- A gloss black panel that fills the U-shaped opening in a robot's white front shell. A camera and a ticket scanner look through it.
- Datum: the opening's lowest point, on the middle line.
- The opening is 292 mm wide at 130 mm height and about 300 at 231. The panel lies behind it, and no screw may show.
- The shell's inner face is flat in the middle and turns into corners of 77 mm radius. The turn starts 151 mm from the middle at the opening's foot, and 141 mm at 231 height.
- The head begins 232 mm up; the panel stays below it.
- Camera: 90 x 25 mm, on the middle line, 180 up. Its lenses span 67 mm.
- Scanner: 66 x 56 mm, 76 mm to the robot's left, 105 up. It needs a clear pane of 60 x 50 mm, flush with the panel.
- Both units hang from the panel's back. Wiped daily, scratched by bags. 50 a year.

Near the top the shell starts to curve 141 mm from the middle, while the opening's edge is 150 mm out. A flat panel would stand off the shell just where its 0.2 mm bonding tape has to hold. So the panel follows the corners by 17° on each side, which gives at least 12 mm of bond beside the opening. It also reaches 15 mm below the opening's foot, and ends 0.5 mm under the head's line.

I choose 3 mm gloss black acrylic. It brings its finish with it and cuts cleanly on the laser; only the two side edges are then bent hot. Both steps leave stress in the acrylic, and cleaners with alcohol would then craze it round the openings. So the bent panel is annealed at 80 °C before anything is bonded to it, and is wiped with mild soap and water.

The camera's slot is 86 x 20 mm, with room round the lenses but smaller than the camera's face, which closes it from behind. The scanner's opening is 60 x 50 mm with 5 mm corners, for a clear pane of the same thickness, set in flush. The middle stays flat, so both units' holders can be bonded to its back.

The model, in CadQuery:

```python
"""Fascia.

The origin lies on the floor under the middle of the robot's drive axle; z runs up, the robot faces -y, and its left is +x.
The brief's datum, the opening's lowest point, is at x = 0, z = 753, and the shell's outer face is at y = -456 there.
The tower is the upright part of the robot, whose front is the white shell.
"""

import math
import cadquery as cq

WALL = 3  # the panel's acrylic
FRONT_WALL = 2.8  # the front shell's formed ABS
LEAN = 2.5  # the tower's sides lean in
SLOPE = math.tan(math.radians(LEAN))
SHELL_GAP = 0.5
BASE_W = 540
BODY_W = 514
BODY_Z = 185
TOWER_FRONT = -456
TOWER_REAR = -233
TOWER_R = 80
TOWER_DRAFT, TOWER_FLUSH_Y = 1.2, -305  # the tower's sides open rearward, and are half_width from the middle here
HEAD_REAR = -152
FASCIA_Z, FASCIA_WRAP = 738, 17  # its foot, and the degrees by which it follows the tower's corners
FASCIA_IN = FRONT_WALL + 0.2  # behind the shell, on its bonding tape
DEPTH_SLOT, DEPTH_AT = (86, 20, 6), (0, 933)  # width, height, corner; x, z
SCANNER_WINDOW, SCANNER_AT = (60, 50, 5), (76, 858)
CAP_Z = 985
HANDS = (1, -1)


def half_width(z):
    """Half the body's width at height z."""
    return BODY_W / 2 - (z - BODY_Z) * SLOPE


def tower_half(y, z):
    """Half the tower's width at a place on its side."""
    return half_width(z) + (y - TOWER_FLUSH_Y) * math.tan(math.radians(TOWER_DRAFT))


def tower_side(hand):
    """The outer face of the tower's side; hand is +1 on the robot's left."""
    return cq.Plane(
        origin=(hand * BODY_W / 2, TOWER_FLUSH_Y, BODY_Z),
        normal=(hand, -math.tan(math.radians(TOWER_DRAFT)), SLOPE),
    )


def beyond(plane, offset=0):
    """A block that fills the space on the outer side of a plane."""
    return cq.Workplane(plane).workplane(offset=offset).rect(3000, 3000).extrude(500)


def tower_body(inset, z0, z1, rear):
    """The tower's form between two heights, from its front back to y = rear."""
    body = cq.Workplane("XY", origin=(0, TOWER_FRONT + inset, z0)).box(
        BASE_W, rear - TOWER_FRONT - inset, z1 - z0, centered=(True, False, False)
    )
    for hand in HANDS:
        body = body.cut(beyond(tower_side(hand), -inset))
    return body.faces("<Y").edges("not |X").fillet(TOWER_R - inset)


def corner_axis_x(z):
    """Where the tower's flat front ends and its corner begins."""
    return tower_half(TOWER_FRONT + TOWER_R, z) - TOWER_R / tower_side(1).zDir.x


top, wrap = CAP_Z - SHELL_GAP, math.radians(FASCIA_WRAP)
fascia = tower_body(FASCIA_IN, FASCIA_Z, top, TOWER_REAR).cut(
    tower_body(FASCIA_IN + WALL, FASCIA_Z - 5, top + 5, HEAD_REAR)
)
for hand in HANDS:
    edge = cq.Plane(
        origin=(hand * corner_axis_x(top), TOWER_FRONT + TOWER_R, top),
        normal=(hand * math.cos(wrap), math.sin(wrap), math.cos(wrap) * SLOPE),
    )
    fascia = fascia.cut(beyond(edge))

for (x, z), (width, height, corner) in ((DEPTH_AT, DEPTH_SLOT), (SCANNER_AT, SCANNER_WINDOW)):
    opening = (
        cq.Workplane("XZ", origin=(x, TOWER_FRONT, z))
        .rect(width, height)
        .extrude(-3 * WALL)
        .edges("|Y")
        .fillet(corner)
    )
    fascia = fascia.cut(opening)

result = fascia
```
